This housing holds the gears and axles for one side of a four-wheeled robot. Take x from midway between the axles, y up from them, and z outward from the joint with a flat cover.

Two 4 mm steel axles leave at x ±37, y 0; the wheel hubs begin at z 37.5. Three 2 mm gear pins, from z -0.5 to 19.5, stand at x 0 and ±14.95, y 9.48. Gears up to 25.7 mm across turn on the pins and 24.4 mm on the axles; none reaches past z 15.5. A 6 mm motor pinion turns at x 29.4, y 13.4, up to z 7.5. The cover carries the axles' inner ends, from z 2.5 to 7.3, and is held by 2.2 mm tapping screws that reach 8 mm into the housing. The robot's deck has its underside at y 26 and takes M3 screws at x ±16, z 25.5. The floor is at y -26, and 8 mm must stay free.

Each wheel carries 2.5 N at z 47.5, and 2 N sideways at the floor when turning. Expect dust and hair. We need 2,000 a year.

At 2,000 a year, with bearings, pin seats and mounting all in one piece, this is an injection moulding. I choose ABS with 1.5 mm walls and 1 degree of draft.

The outline follows the gears: a 15 mm radius around each axle and a belly raised to y -6 between them. That leaves 11 mm to the floor. Four bosses for the cover's screws stand clear of the gears.

Each axle runs in a ribbed tube that ends at z 37, half a millimetre short of the hub. Only its last 5 mm bears, at 4.15 mm bore, so the support sits close to the wheel. The rest is relieved to 4.6 mm or more.

A 2 mm flange with three gussets meets the deck. Its screws sit 7 mm inside its edge and together take at most (5 × 15 + 4 × 52) / 7 = 40 N from the wheels. A slide in the mould forms the flange's flat top and its holes.

The model, in build123d:

```python
"""Gear case."""

import math
from build123d import *

LOWER_Z = 52
M3_CLEAR = 3.4
TYRE_D = 52
WHEELBASE = 74
AXLE_X, AXLE_Z = WHEELBASE / 2, TYRE_D / 2
MODULE = 0.5
PINION_TEETH, WHEEL_TEETH, AXLE_TEETH = 10, 50, 46
MESH_SET = 0.05  # the pins stand this much closer, since the load takes up the play in the bores
STAGE = MODULE * (PINION_TEETH + WHEEL_TEETH) / 2 - MESH_SET
LAST_STAGE = MODULE * (WHEEL_TEETH + AXLE_TEETH) / 2
CLUSTER_L = 8.5
IDLER_L = 5.1
PIN_D = 2
PIN_L = 20
LEAD_IN, END_PLAY, INSIDE_R = 0.3, 0.2, 0.5
CASE_Y, CASE_DEPTH, WALL, DRAFT, BOSS_DRAFT = 25.5, 19.5, 1.5, 1, 0.5
CASE_FACE = CASE_DEPTH + WALL
MOUNT_TOP = LOWER_Z - AXLE_Z
CASE_TOP, CASE_BELLY, CASE_ROOF_X, CASE_SHOULDER, WELL_R = MOUNT_TOP - 0.5, -6, 31, 21.5, 15
END_ANGLE, RAMP_ANGLE, CASE_CORNER = 15, 240, 8  # where the end wall and the belly's ramp leave the axle well
FLANGE_L, FLANGE_TIP_L, FLANGE_END, FLANGE_T, GUSSET_X, GUSSET_T, GUSSET_H = 50, 46, 32.5, 2, 21, 1.2, 9
MOUNT_X, MOUNT_Y = 16, 51
TUBE_D = 8
TUBE_END = 37
JOURNAL_L = 5
JOURNAL_BORE = 4.15
RELIEF_BORE = 4.6
RIB_T, RIB_H, RIB_SHORT, RIB_LONG = 1.1, 13, 12.5, 21  # ribs that tie each tube to the walls
BOSS_D = 4.8
PILOT_D = 1.65
PILOT_DEPTH = 9
CORE_HOLE_D = 2.4
BOSS_INSET = 3.5
PIN_BOSS_H = 1.5
PIN_SINK = 0.5
FIRST_Z = PIN_BOSS_H + END_PLAY
SECOND_Z = FIRST_Z + IDLER_L + END_PLAY
GEAR_END = SECOND_Z + CLUSTER_L
THRUST_Z = GEAR_END + END_PLAY
PIN_Y = math.sqrt(LAST_STAGE ** 2 - (AXLE_X - STAGE) ** 2)
PINS = [(STAGE, PIN_Y), (0, PIN_Y), (-STAGE, PIN_Y)]
AXLES = [(AXLE_X, 0), (-AXLE_X, 0)]
UP = (Align.CENTER, Align.CENTER, Align.MIN)


def polar(origin, radius, angle):
    return origin[0] + radius * math.cos(math.radians(angle)), origin[1] + radius * math.sin(math.radians(angle))


def lean(length, angle=DRAFT):
    return length * math.tan(math.radians(angle))


def core_pin(d, depth):
    """A moulded hole, d wide at its far end, with draft toward its mouth at z = 0."""
    with BuildPart() as hole:
        Cone(d / 2 + lean(depth, BOSS_DRAFT), d / 2, depth, align=UP)
    return hole.part


BOSSES = [(polar(polar(AXLES[0], WELL_R - BOSS_INSET, angle), along, angle + 90), angle) for angle, along in ((END_ANGLE, 12), (RAMP_ANGLE, -10.2))]
BOSSES += [((-x, y), 180 - angle) for (x, y), angle in BOSSES]
COVER_SCREWS = [at for at, _ in BOSSES]


def case_outline(inset=0):
    """The gearbox seen from the side: flat roof, sloping shoulders, two axle wells and a raised belly."""
    end, ramp = polar(AXLES[0], WELL_R, END_ANGLE), polar(AXLES[0], WELL_R, RAMP_ANGLE)
    shoulder = (end[0] - lean(CASE_SHOULDER - end[1], END_ANGLE), CASE_SHOULDER)
    belly = (ramp[0] - lean(CASE_BELLY - ramp[1], RAMP_ANGLE), CASE_BELLY)
    roof, well = (CASE_ROOF_X, CASE_TOP), (AXLE_X, -WELL_R)

    def mirrored(*points):
        return [(-x, y) for x, y in points]

    with BuildSketch() as outline:
        with BuildLine():
            ThreePointArc(ramp, well, end)
            FilletPolyline(end, shoulder, roof, *mirrored(roof, shoulder, end), radius=CASE_CORNER)
            ThreePointArc(*mirrored(end, well, ramp))
            FilletPolyline(*mirrored(ramp, belly), belly, ramp, radius=CASE_CORNER)
        make_face()
        if inset:
            offset(amount=-inset)
    return outline.sketch


def boss_outline(grow=0):
    """A screw boss and its tie to the wall, which lies toward +x."""
    with BuildSketch() as outline:
        Circle(BOSS_D / 2 + grow)
        Rectangle(BOSS_INSET - WALL / 2, BOSS_D + 2 * grow, align=(Align.MIN, Align.CENTER))
    return outline.sketch


with BuildPart() as case:
    extrude(case_outline(), CASE_FACE, taper=DRAFT)
    fillet(case.faces().sort_by(Axis.Z)[-1].edges(), WALL)
    # Mounting flange; its top and holes are formed by a slide, so that it lies flat on the deck
    with BuildSketch(Plane.XZ.offset(-MOUNT_TOP)):
        Polygon((-FLANGE_L / 2, 0), (FLANGE_L / 2, 0), (FLANGE_TIP_L / 2, FLANGE_END), (-FLANGE_TIP_L / 2, FLANGE_END), align=None)
    extrude(amount=FLANGE_T + 1)
    with BuildSketch(Plane.YZ):
        under, z = MOUNT_TOP - FLANGE_T, MOUNT_Y - CASE_Y
        Polygon((under - FLANGE_T, CASE_FACE), (under - lean(z - CASE_FACE, BOSS_DRAFT), CASE_FACE), (under + lean(FLANGE_END - z, BOSS_DRAFT), FLANGE_END), (under - FLANGE_T, FLANGE_END), align=None)
    extrude(amount=FLANGE_L / 2, both=True, mode=Mode.SUBTRACT)
    for x in (-GUSSET_X, 0, GUSSET_X):
        for z, height, t in ((CASE_FACE - 0.5, GUSSET_H, GUSSET_T), (FLANGE_END - 1, 0.6, GUSSET_T - 0.2)):
            with BuildSketch(Plane.XY.offset(z)), Locations((x, under + 0.5)):
                Rectangle(t, height, align=(Align.CENTER, Align.MAX))
        loft()
    with Locations(*[Location((way * MOUNT_X, MOUNT_TOP, MOUNT_Y - CASE_Y), (90, 0, 0)) for way in (-1, 1)]):
        Cylinder(M3_CLEAR / 2, 2 * FLANGE_T + 1, mode=Mode.SUBTRACT)
    # The gears' room
    extrude(case_outline(WALL), CASE_DEPTH, taper=DRAFT, mode=Mode.SUBTRACT)
    fillet(case.faces().filter_by(Plane.XY).filter_by_position(Axis.Z, CASE_DEPTH - 0.1, CASE_DEPTH + 0.1).edges(), INSIDE_R)
    # Screw bosses, cored from outside
    with BuildSketch(Plane.XY.offset(CASE_DEPTH)):
        for at, angle in BOSSES:
            with Locations(Location(at, angle)):
                add(boss_outline())
    extrude(amount=-CASE_DEPTH, taper=BOSS_DRAFT)
    with Locations(*COVER_SCREWS):
        add(core_pin(PILOT_D, PILOT_DEPTH), mode=Mode.SUBTRACT)
        with Locations((0, 0, PILOT_DEPTH + WALL)):
            Cone(CORE_HOLE_D / 2 - 0.15, CORE_HOLE_D / 2, CASE_DEPTH - PILOT_DEPTH, align=UP, mode=Mode.SUBTRACT)
    # Seats of the gear pins: a push fit, and the cover shuts them in
    with Locations(*[(x, y, THRUST_Z) for x, y in PINS]):
        Cone(BOSS_D / 2, BOSS_D / 2 + 0.1, CASE_DEPTH - THRUST_Z, align=UP)
        Cylinder(PIN_D / 2, PIN_L - PIN_SINK + END_PLAY - THRUST_Z, align=UP, mode=Mode.SUBTRACT)
        Cone(PIN_D / 2 + LEAD_IN, PIN_D / 2, LEAD_IN, align=UP, mode=Mode.SUBTRACT)
    # Axle tubes, ribbed outside, which bear at their outer ends only
    with BuildPart(mode=Mode.PRIVATE) as ribs:
        for angle, reach in ((0, RIB_SHORT), (90, RIB_LONG), (180, RIB_SHORT), (270, RIB_SHORT)):
            for z, length, t in ((CASE_FACE, reach, RIB_T), (CASE_FACE + RIB_H, TUBE_D / 2 - 0.5, RIB_T - 0.3)):
                with BuildSketch(Plane(Location((0, 0, z), (0, 0, angle)))):
                    Rectangle(length, t, align=(Align.MIN, Align.CENTER))
            loft(ruled=True)
    with Locations(*AXLES):
        add(ribs.part)
        with Locations((0, 0, THRUST_Z)):
            Cone(TUBE_D / 2 - 0.1, TUBE_D / 2, CASE_DEPTH - THRUST_Z, align=UP)
        with Locations((0, 0, CASE_FACE)):
            Cone(TUBE_D / 2, TUBE_D / 2 - lean(TUBE_END - CASE_FACE), TUBE_END - CASE_FACE, align=UP)
        with Locations((0, 0, THRUST_Z)):
            Cone(RELIEF_BORE / 2 + 0.15, RELIEF_BORE / 2, TUBE_END - JOURNAL_L - THRUST_Z, align=UP, mode=Mode.SUBTRACT)
        with Locations((0, 0, TUBE_END - JOURNAL_L)):
            Cone(RELIEF_BORE / 2, JOURNAL_BORE / 2, LEAD_IN, align=UP, mode=Mode.SUBTRACT)
            add(core_pin(JOURNAL_BORE, JOURNAL_L), mode=Mode.SUBTRACT)

result = case.part
```
